- Four of these per cart, 80 a year, anchor the fixed lower ends of a scissor lift's arms. Two lugs make a fork for each arm.
- Datum: the pivot's axis, level, 119 mm above a 6 mm steel pit floor.
- A 29.95 mm pin passes through both lugs. The arm's hub between them is 58 mm long, and the lugs' inner faces stand 60 mm apart.
- On the outer face, a 12 x 30 mm stop for the pin's head needs flat metal from 19 to 32 mm below the axis.
- The arm turns from 4.5 to 50 degrees; its end sweeps a radius of 75 mm between the lugs.
- When folded, another arm passes above one lug, no closer than 56 mm over the axis.
- Load per lug: 3.5 kN down or 2 kN up, and 0.5 kN along the pin.

The side force decides the foot. At 119 mm height, 0.5 kN along the pin bends the plate across its thickness. A foot 140 mm wide and 15 mm thick sees 11 MPa, and the pin's pressure in the hole is only 8 MPa. The thickness is more than strength asks, but it gives a long hole that sits square on a mandrel.

The crown has a 40 mm radius. It leaves 25 mm of steel round the hole and stays 16 mm below the passing arm. The sides run from it straight to the wide foot.

The outline is laser-cut from S355. The hole is drilled to 30.25 mm, since a pin needs a rounder bore than a cut edge gives, and both mouths have a 1 mm chamfer to lead the pin in. All lugs of the axis are threaded on one mandrel while they are welded, so the holes line up without boring afterwards.

CAD program (FreeCAD, mm):

```python
"""Foot lug, drawn lying flat: the pivot's axis is Z, and +Y is up on the cart."""

import FreeCAD as App
import Part
from FreeCAD import Vector

DECK_Z = 520
DECK_T = 8
UNDER_DECK = DECK_Z - DECK_T
CROSS = (100, 200, 8)
PIT_Z = UNDER_DECK - CROSS[1]
LUG_T = 15
LUG_R = 40
LUG_HOLE, LUG_LEAD_IN = 30.25, 1  # drilled before welding; the lugs of one axis are welded on a mandrel
ROLLER_D = 86
BASE_RAIL = (70, 70, 4)
TRACK = (100, 60, 6)
PIVOT_Z = PIT_Z + BASE_RAIL[1] + TRACK[2] + ROLLER_D / 2


def lead_in(part):
    """Chamfers both mouths of a lug's pin hole."""
    mouths = [e for e in part.Edges if isinstance(e.Curve, Part.Circle) and abs(2 * e.Curve.Radius - LUG_HOLE) < 0.01]
    return part.makeChamfer(LUG_LEAD_IN, mouths)


crown = Part.makeCircle(LUG_R, Vector(0, 0, 0), Vector(0, 0, 1), 15, 165)
sides = Part.makePolygon([
    crown.valueAt(crown.LastParameter),
    Vector(-70, PIT_Z - PIVOT_Z, 0),
    Vector(70, PIT_Z - PIVOT_Z, 0),
    crown.valueAt(crown.FirstParameter),
])
p = Part.Face(Part.Wire([crown] + sides.Edges)).extrude(Vector(0, 0, LUG_T))
p = p.cut(Part.makeCylinder(LUG_HOLE / 2, LUG_T))
p = lead_in(p)

result = p
Part.show(result)
```
